A toothed belt drives a carriage along a hollow beam. At the beam's tip it turns round an idler, and the belt is tensioned by drawing the idler outward. Design the axle, which does not rotate.

Datum: the beam's middle plane. The idler runs on two ball bearings, 25 x 52 x 15, whose inner faces are 12 to each side of it. The beam's two side walls have slots 25.1 wide, which guide the axle along the beam; their outer faces are 72 from the middle, and other parts lie against one of them. Two M8 screws come in from the tip, 50 to each side, square to the axle, and pull it.

Each belt run is tensioned to 3,300 N, so the axle takes 6,600. 150 a year.

The two screws pull at 50 and the bearings push back at 19.5 from the middle. That bends the axle with 3,300 x 30.5 = 100,600 N mm, or 66 MPa in a 25 mm section, which C45 bears easily.

So the axle can stay at the bearings' own diameter all the way out. It is turned to 25.012 on both sides: a light press for the inner rings, and still free in the 25.1 slots. A middle land, 31 in diameter and 24 long, gives both rings a shoulder and sets them 12 from the middle.

The length is 142, which ends 1 mm inside each wall's outer face, so nothing rubs on the parts outside.

Two M8 threads go right across the axle at 50 from the middle, so the screws need no nuts, and at least 19 mm of thread carries each one's pull. They also keep the axle from turning.

The part in build123d (millimetres):

```python
"""Idler axle."""

import math
from typing import NamedTuple
from build123d import *

G14, G18, M16_FINE, M36_FINE = 13.16, 9.73, 15.97, 35.97  # major diameters: ISO 228 pipe threads, M16x1.5 and M36x1.5
PITCH = {3: 0.5, 4: 0.7, 5: 0.8, 6: 1, 8: 1.25, 10: 1.5, 12: 1.75, 16: 2, 20: 2.5, 24: 3, 80: 2, G14: 1.337, G18: 0.907, M16_FINE: 1.5, M36_FINE: 1.5}
BOTH = (-1, 1)


def side(y, x=0, z=0, way=0):
    """A face that looks along y: away from the middle, or the given way."""
    return Plane((x, y, z), (1, 0, 0), (0, math.copysign(1, way or y), 0))


def core_drill(d):
    return round(d - PITCH[d] + 0.001, 1)


def run_out(d):
    return 3 * PITCH[d]


def half_section(points):
    """A face from points (r, z); a third number is the radius of the arc that leads to that point, negative for a fillet."""
    edges = []
    for (r0, z0, *_), (r1, z1, *arc) in zip(points, points[1:] + points[:1]):
        a, b = Vector(r0, 0, z0), Vector(r1, 0, z1)
        crown = arc and Vector(z1 - z0, 0, r0 - r1).normalized() * arc[0] * (1 - math.sqrt(1 - ((b - a).length / 2 / arc[0]) ** 2))
        edges += [Edge.make_three_point_arc(a, (a + b) / 2 + crown, b) if arc else Edge.make_line(a, b)] if a != b else []
    return Face(Wire(edges))


def spun(points):
    return Solid.revolve(half_section(points), 360, Axis.Z)


class Holes(NamedTuple):
    """Holes that go into a face. kind: drilled, flat (a flat floor), tapped or reamed; sink: a counterbore's diameter and depth; point: the drill's angle."""
    plane: Plane
    points: list
    d: float
    depth: float
    kind: str = "drilled"
    sink: tuple = ()
    point: float = 140

    def places(self, lift=0):
        return [self.plane.location * Pos(*p, lift) for p in self.points]

    def seats(self):
        return self.places(-self.sink[1] if self.sink else 0)

    def tools(self):
        r, deep, cone = self.d / 2, self.depth, 1 / math.tan(math.radians(self.point / 2))
        mouth = [(self.sink[0] / 2, 0), (self.sink[0] / 2, -self.sink[1]), (r, -self.sink[1])] if self.sink else [(r, 0)]
        if self.kind in ("tapped", "reamed"):
            core, past = (core_drill(self.d) / 2, run_out(self.d)) if self.kind == "tapped" else (r - 0.04, 1)
            floor = [(core, -deep), (core, -deep - past), (0, -deep - past - cone * core)]
        else:
            floor = [(0, -deep - cone * r * (self.kind == "drilled"))]
        tool = spun([(0, 0), *mouth, (r, -deep), *floor])
        return [place * tool for place in self.places()]


def machine(*groups):
    """Cuts features, or named sets of them, out of the part that is being built."""
    tools = [tool for group in groups for feature in (group.values() if isinstance(group, dict) else [group]) for tool in feature.tools()]
    if tools:
        add(tools, mode=Mode.SUBTRACT)


def tapped(plane, d, depth, points=((0, 0),)):
    return Holes(plane, list(points), d, depth, "tapped")


def stepped(z, *steps, lead=0.8, inside=False):
    """The outline (r, z) of a shaft or a bore from its steps (diameter, length), with its edges chamfered. A third word marks a groove or a thread's relief."""
    way, out = 1 if inside else -1, []
    for k, (d, length, *_) in enumerate(steps):
        first, last = [not 0 <= j < len(steps) or (steps[j][0] - d) * way > (6 if steps[j][2:] else 2 * lead + 0.1) for j in (k - 1, k + 1)]
        out += [(d / 2 + way * lead, z), (d / 2, z + lead)] if first else [(d / 2, z)]
        z += length
        out += [(d / 2, z - lead), (d / 2 + way * lead, z)] if last else [(d / 2, z)]
    return out


class Round(NamedTuple):
    """A turned piece about z."""
    outer: list
    inner: list = []

    def section(self):
        return half_section(self.outer + (self.inner or [(0, self.outer[0][1]), (0, self.outer[-1][1])])[::-1])


class Bearing(NamedTuple):
    bore: float
    od: float
    width: float
    cup: float = 0  # the outer ring's width on a taper roller bearing
    clip: tuple = ()  # DIN 472: groove diameter, clip thickness
    corner: float = 1  # the inner ring's, where it meets a shoulder

    @property
    def seat(self):  # N7
        return self.od - 0.02

    @property
    def journal(self):  # m5
        return self.bore + (0.02 if self.bore > 30 else 0.012)

    @property
    def sliding_seat(self):  # G7
        return self.od + 0.04

    @property
    def sliding_journal(self):  # g6, for rings that only swing, and are clamped
        return self.bore - 0.02


IDLER_BEARING = Bearing(25, 52, 15)  # 6205


def turned(shape, *features):
    with BuildPart() as piece:
        revolve(shape.section())
        machine(*features)
    return piece.part


TENSION_X = 50
IDLER_LAND, AXLE_HALF = 12, 71
IDLER_AXLE = Round(stepped(-AXLE_HALF, (IDLER_BEARING.journal, AXLE_HALF - IDLER_LAND), (31, 2 * IDLER_LAND), (IDLER_BEARING.journal, AXLE_HALF - IDLER_LAND)))
AXLE_THREADS = tapped(side(-IDLER_BEARING.bore / 2), 8, 28, [(0, s * TENSION_X) for s in BOTH])

result = turned(IDLER_AXLE, AXLE_THREADS)
```
